Two side pieces carry the wrist pin of a rover's arm, one on each side of the forearm's end. Two a year; they should be alike.

Datum: the wrist axis on the piece's inner face; x towards the hand, y up.
- Forearm end: a flat with M5 threads at (−52, ±14). Behind x = −60 it is round and stands out past the flat.
- Pin bush: 18 mm across, its body 5 mm long, pressed in from inside. Worst load 600 N, along x.
- A position sensor sits outside on one piece: M3 screws at (±17, 0), and a 2.5 mm lead that comes through from the forearm near (−33, 6).
- A slack loop of cables hangs between the pieces, down to about 100 mm below the axis. Rocks and brush must not catch it.

The loads are small for the size of the piece. 600 N on the bush's 18 × 5 mm is 6.7 MPa, and 300 N on each M5 screw is about 10 MPa. PVC bears both, and it mills quickly from sheet. I use 6 mm, which holds the whole body of the bush.

The cables set the outline. A rounded lobe reaches about 119 mm below the axis and covers the loop from the side. Its corners have radii of 25 to 40 mm, so that it slides off stones.

Beside the forearm, the rear edge stops at x = −59.5, just clear of the forearm's round part. Two 5.5 mm holes take the screws, and a third passes the lead. Both pieces get the sensor's threads, though only one uses them, so that a single pattern fits either side. The bush's seat is reamed, as it places the joint.

The part in build123d (millimetres):

```python
"""Wrist cheek."""

import math
from collections import namedtuple
from build123d import *

BUSH_D = 18
POT_SCREW = 17
PLUG_END = -62
WRIST_LEAD = (-33, 6)
CHEEK_T, CHEEK_SCREWS = 6, [(-52, -14), (-52, 14)]
Z = Vector(0, 0, 1)
CLEAR = {2: 2.4, 3: 3.4, 4: 4.5, 5: 5.5, 6: 6.6}
PITCH = {2: 0.4, 3: 0.5, 4: 0.7, 5: 0.8, 6: 1, 8: 1.25}
Drill = namedtuple("Drill", "at along d depth kind through sink", defaults=("", True, 0))  # kind: "", "tap" or "ream"


def rounded(points, closed):
    """The edges through corners (x, y) or (x, y, radius)."""
    corners, stops = [Vector(p[0], p[1]) for p in points], []
    for k, (point, corner) in enumerate(zip(points, corners)):
        if len(point) < 3 or not point[2]:
            stops.append((corner, None, corner))
            continue
        back, on = (corners[k - 1] - corner).normalized(), (corners[(k + 1) % len(corners)] - corner).normalized()
        half = math.radians(back.get_angle(on)) / 2
        reach = point[2] / math.tan(half)
        stops.append((corner + back * reach, corner + (back + on).normalized() * point[2] * (1 / math.sin(half) - 1), corner + on * reach))
    edges = []
    for k, (start, middle, end) in enumerate(stops):
        if middle is not None:
            edges.append(Edge.make_three_point_arc(start, middle, end))
        following = stops[(k + 1) % len(stops)][0]
        if (closed or k < len(stops) - 1) and (following - end).length > 1e-6:
            edges.append(Edge.make_line(end, following))
    return edges


def upward(face):
    return face if face.normal_at().Z > 0 else -face


def outline(points):
    return upward(Face(Wire(rounded(points, True))))


def through(points, thickness, d, kind="", sink=0):
    """Holes down through a plate that lies on z = 0."""
    return [Drill((x, y, thickness), -Z, d, thickness, kind, True, sink) for x, y in points]


def drill(holes):
    """Cuts the holes from the piece being built; a blind one ends in the drill's point, under a thread in its core hole."""
    tools = []
    for hole in holes:
        plane = Plane(hole.at, z_dir=hole.along)
        tools.append(Solid.make_cylinder(hole.d / 2, hole.depth, plane))
        if not hole.through:
            pitch = PITCH[hole.d] if hole.kind == "tap" else 0
            core, floor = (hole.d - pitch) / 2, hole.depth + 2 * pitch
            tools.append(plane * Solid.revolve(Plane.XZ * outline([(0, hole.depth), (core, hole.depth), *[(core, floor)] * bool(pitch), (0, floor + 0.6 * core)]), 360, Axis.Z))
        if hole.sink:
            tools.append(Solid.make_cone(hole.sink / 2, 1, hole.sink / 2 - 1, plane))
    add(tools, mode=Mode.SUBTRACT)


def raise_up(face, plane, start, end, mode=Mode.ADD):
    """Extrudes a face on that plane between two heights."""
    extrude(plane.offset(start) * face, end - start, dir=plane.z_dir, mode=mode)


WRIST_CHEEK_HOLES = [*through([(0, 0)], CHEEK_T, BUSH_D, "ream"), *through([*CHEEK_SCREWS, WRIST_LEAD], CHEEK_T, CLEAR[5]), *through([(-POT_SCREW, 0), (POT_SCREW, 0)], CHEEK_T, 3, "tap")]

with BuildPart() as cheek:
    raise_up(outline([(PLUG_END + 2.5, 24, 3), (PLUG_END + 2.5, -30, 20), (-78, -66, 25), (-22, -128, 25), (42, -76, 40), (60, -5, 40), (58, 38, 15), (-24, 44, 10), (-40, 24, 6)]), Plane.XY, 0, CHEEK_T)
    drill(WRIST_CHEEK_HOLES)

result = cheek.part
```
